The upper end of a robot's lift screw runs in a small ball bearing under the base's top plate. Design the holder for this bearing.

- The bearing is 12 × 28 × 8 mm. Its top lies 0.5 mm below the plate.
- The screw is held lengthwise at its lower end. Here its 12 mm journal slides in the inner ring, so there is no thrust, only a small side load at up to 3,000 rpm.
- Below the bearing the shaft is 16 mm thick, starting 9.5 mm under the plate.
- The plate has four M4 threads on a 33 mm square. The screw's true axis may lie 0.5 mm off their centre in any direction. It is found at assembly, with the lift run to the top.
- In an overrun the column's flange passes 28 mm from the screw's axis.
- Cleanroom, 20 to 25 °C; 40 robots a year, one each.

This holder has to follow the screw, not the plate. So it has no dowels, and its four holes are 5.5 mm wide for M4 screws. That allows 0.75 mm each way, more than the 0.5 mm asked for. Washers bridge the wide holes. The screws are tightened once the lift, run to the top, has centred the bearing.

The seat is 27.98 mm wide, a light press fit, because the outer ring must stay put while the journal slides in the inner one. It is 8.5 mm deep and open towards the plate, which leaves 0.5 mm over the ring. Under it a floor of 3.5 mm with a 24 mm bore carries the ring's edge and clears the 16 mm shaft by 4 mm.

A square of 46 mm leaves 3.7 mm of metal outside the holes. Even when shifted fully, it stays 4 mm clear of the flange.

With so little load, 6061 is ample. The piece is milled from 12 mm plate.

CAD program (FreeCAD, mm):

```python
"""Tail housing. The ball screw's upper end floats in its bearing.

z = 0 is the underside; the face at z = 12 lies against the top plate.
"""

import FreeCAD as App
import Part
from FreeCAD import Vector

BOTH = (-1, 1)
TIGHT = 0.02  # off the diameter of a press seat
LEAD_IN = 0.5
HOUSING_W = 46
RETAINER_HOLES = (33, 33)
TAIL_BEARING = (12, 28, 8)
TAIL_H = 12
TAIL_SEAT = 8.5
TAIL_HOLE = 5.5


def four(pitches, z=0):
    return [Vector(i * pitches[0] / 2, j * pitches[1] / 2, z) for i in BOTH for j in BOTH]


def disc(d, z0, z1):
    return Part.makeCylinder(d / 2, z1 - z0, Vector(0, 0, z0))


def seat(d, floor, mouth):
    """A bore that centres something, with a lead-in at its mouth."""
    lead_in = Part.makeCone(d / 2, d / 2 + LEAD_IN, LEAD_IN, Vector(0, 0, mouth - LEAD_IN))
    return disc(d, floor, mouth - LEAD_IN).fuse(lead_in)


def oblong(length, width, height, r):
    box = Part.makeBox(length, width, height, Vector(-length / 2, -width / 2, 0))
    corners = [e for e in box.Edges if e.BoundBox.ZLength > height / 2]
    return box.makeFillet(r, corners)


body = oblong(HOUSING_W, HOUSING_W, TAIL_H, 5)
body = body.cut(seat(TAIL_BEARING[1] - TIGHT, TAIL_H - TAIL_SEAT, TAIL_H))
body = body.cut(disc(TAIL_BEARING[1] - 4, 0, TAIL_H))
for point in four(RETAINER_HOLES):
    body = body.cut(Part.makeCylinder(TAIL_HOLE / 2, TAIL_H, point))

result = body.removeSplitter()
Part.show(result)
```
